At each post of a robot's shelf frame, a slotted rail starts some way above the deck. This piece fills the space beneath it and ties the post to the deck. Datum: the deck's top and the post's inner face, on the post's centre line.

1. The post is 30 mm wide, with M4 threads right through the 4 mm wall of its inner face at heights 91 and 181 mm; behind the wall it is hollow.
2. An M5 screw comes up through the deck, 5 mm inward of the post's face, and reaches 10 mm above the deck.
3. The rail is 10 mm thick and 30 mm wide, and starts at 206 mm. Shelf clamps slide in it and must not drop out below.
4. A tray slides past 10.5 mm from the post's face.
5. If a shelf slips, it lands here with about 70 N.
6. 1,200 are needed each year.

Everything around it points to a plain rectangular bar: 30 mm wide like the post, 10 mm thick like the rail, and 206 mm long from deck to rail. Its solid top closes the rail's slot, so it is also the lower stop for the shelf clamps. 70 N on that end is nothing for aluminium.

The tray passes only 0.5 mm from the inner face, so no screw head may project. The two M4 cap screws sit in counterbores 8 mm wide and 4.5 mm deep, half a millimetre deeper than their heads. Screws 10 mm long then use the post's full 4 mm of thread.

The lower end is tapped M5, 12 mm deep, for the deck's screw.

I saw it from 6061-T6 flat bar, mill the counterbores, tap the end in a jig and powder coat it.

CAD program (CadQuery, mm):

```python
"""Foot bar. It stands on the deck at z = 0; x = 0 is its face away from the post, and the post's inner face is at x = 10."""

import cadquery as cq

RING_TOP = 353
DECK_T = 6
DECK_TOP = RING_TOP + DECK_T
RAIL_T = 10
POST_W = 30
FOOT_TOP = 565
FOOT_SCREW_ZS = (450, 540)
FOOT_COUNTERBORE = (8, 4.5)
PITCH = {3: 0.5, 4: 0.7, 5: 0.8, 6: 1.0}
CLEARANCE = {3: 3.4, 4: 4.5, 5: 5.5, 6: 6.6}


def tap(body, plane, spots, d, depth):
    """Blind threads, drilled three pitches deeper."""
    return (
        body.copyWorkplane(cq.Workplane(plane))
        .pushPoints(spots)
        .cboreHole(round(d - PITCH[d], 1), d, depth, depth + 3 * PITCH[d])
    )


screws = [(z - DECK_TOP, 0) for z in FOOT_SCREW_ZS]
bar = (
    cq.Workplane("XY")
    .box(RAIL_T, POST_W, FOOT_TOP - DECK_TOP, centered=(False, True, False))
    .copyWorkplane(cq.Workplane("ZY"))
    .pushPoints(screws)
    .cboreHole(CLEARANCE[4], *FOOT_COUNTERBORE)
)

result = tap(bar, "YX", [(0, RAIL_T / 2)], 5, 12)
```
